Background: a saw frame climbs two vertical rails on four guide blocks. The blocks stand beside the frame's posts, and each needs a bracket. The block's centre is the datum; "inwards" is towards the post.

- Block: flange 100 mm wide, with M10 threads 82 mm apart across and 62 mm vertically. Screws go in from the frame's side.
- Post: flat face from 70 to 230 mm inwards, 17.5 mm behind the block's mounting face.
- A stop block is welded to the rail side. Its foot is 50 mm wide and 20 mm high, centred 79 mm inwards and 40 mm above or below the datum.
- Load: 6.3 kN on the block, towards or away from the post.
- The four mounting faces must lie in one plane after welding.
- 160 a year.

Welding will pull the frame out of true, so the block's seat has to be cut afterwards. The plate starts as 20 mm S235, laser cut to 280 × 120 mm. Once it is welded to the post, 2.5 mm is milled off under the block, which leaves the 17.5 mm asked for.

The milled land reaches 52 mm inwards, 2 mm past the block's flange. The stop block begins at 54 mm, on the full thickness. At 120 mm high, the plate leaves 10 mm beyond the stop block for its weld.

It covers 145 mm of the post's face and overhangs to the block. The inner screws' centres are then 29 mm from the post, so a key reaches them from behind. At the post's edge the load gives 6.3 kN × 70 mm / 8000 mm³ = 55 MPa. The four 11 mm holes leave play for setting the block.

CAD program (CadQuery, mm):

```python
"""Runner plate. The block's centre is at X = Y = 0 and the post's face on Z = 0; inwards is -X, and Y is vertical."""

import cadquery as cq

CLEAR = {5: 5.5, 6: 6.6, 8: 9, 10: 11, 12: 13.5, 16: 17.5, 20: 22}
SEAT = 2.5  # milled off under the guide block after welding
RUNNER_HOLES = (82, 62)
RUNNER_PLATE = (280, 120, 20)
RUNNER_PLATE_OVER = 65
RUNNER_LAND = 52

long, wide, thick = RUNNER_PLATE

piece = (
    cq.Workplane("XY", origin=(RUNNER_PLATE_OVER - long, 0, 0))
    .box(long, wide, thick, centered=(False, True, False))
    .edges("|Z")
    .fillet(6)
    .faces(">Z")
    .workplane(origin=(0, 0, thick))
    .rarray(*RUNNER_HOLES, 2, 2)
    .hole(CLEAR[10])
)

seat = cq.Workplane("XY", origin=(-RUNNER_LAND, 0, thick - SEAT)).box(
    RUNNER_LAND + RUNNER_PLATE_OVER, wide, SEAT, centered=(False, True, False)
)

result = piece.cut(seat)
```
